Three of these stand between the magnet and the cover plate of a spring-applied brake, 15,000 a year in all, and hold the two apart. Taking the magnet's pole face as the datum, the stack between it and the cover is a 4.8 mm armature, a 4.0 mm friction disc and an air gap that must be 0.2 mm within 0.05; an M4 screw passes through each piece into the magnet, which has a 6 mm recess, 3 deep, round the thread. The armature slides along all three in notches 8.25 mm wide and passes them its share of the braking torque, 5.2 N m at a radius of 38 mm.

The length does the work: 0.2 + 4.8 + 4.0 = 9.0 mm from shoulder to end face, each face held to 0.02 mm. Turning gives that directly, and free-cutting steel 11SMnPb30 suits small pieces made from bar by the thousand. A thin zinc coat keeps the sliding surface from rusting. Six such faces, two each on spacer, armature and disc, usually keep the gap within 0.05 mm but could add up to 0.12 mm, so each closed brake has to be gauged.

The shoulder rests on the pole face. Below it a spigot of 5.9 mm, 2.5 long, stands in the recess and stops short of its floor, so the shoulder alone sets the gap. The spigot also takes side load off the screw.

The outside is 8 mm, which leaves the armature 0.25 mm of play. If one spacer took the whole share, it would see 5.2 / 0.038 = 137 N, or 3.6 MPa over the armature's thickness. The bore is 4.2 mm, close round the M4 screw.

The model, in build123d:

```python
"""Brake spacer. Its spigot stands in the brake's body; its shoulder (z = 0) lies on the pole face and sets the air gap."""

from build123d import *

LEAD_IN = 0.5
AIR_GAP = 0.2
ARMATURE_T = 4.8
DISC_T = 4
SPACER_D = 8
SPACER_BORE = 4.2
SPACER_L = AIR_GAP + ARMATURE_T + DISC_T
SPACER_SPIGOT_D = 5.9
SPACER_SPIGOT_L = 2.5


def outline(corners, plane=Plane.XZ):
    """A polygon, by default as half a section for revolving; a third number rounds its corner."""
    with BuildSketch() as sketch:
        with BuildLine():
            Polyline(*[c[:2] for c in corners], close=True)
        make_face()
        for corner in corners:
            if len(corner) > 2:
                fillet(sketch.vertices().sort_by_distance((*corner[:2], 0))[0], corner[2])
    face = sketch.face()
    return plane * (face if face.normal_at().Z > 0 else -face)


SPACER_BREAK = 0.2
SPACER_FOOT = [(SPACER_SPIGOT_D / 2 - SPACER_BREAK, -SPACER_SPIGOT_L), (SPACER_SPIGOT_D / 2, SPACER_BREAK - SPACER_SPIGOT_L), (SPACER_SPIGOT_D / 2, 0), (SPACER_D / 2, 0)]
SPACER_HEAD = [(SPACER_D / 2 - LEAD_IN, SPACER_L), (SPACER_D / 2, SPACER_L - LEAD_IN)]
SPACER_HOLE = [(SPACER_BORE / 2 + SPACER_BREAK, SPACER_L), (SPACER_BORE / 2, SPACER_L - SPACER_BREAK), (SPACER_BORE / 2, SPACER_BREAK - SPACER_SPIGOT_L),
               (SPACER_BORE / 2 + SPACER_BREAK, -SPACER_SPIGOT_L)]

with BuildPart() as spacer:
    revolve(outline([*SPACER_FOOT, *SPACER_HEAD[::-1], *SPACER_HOLE]), Axis.Z)

result = spacer.part
```
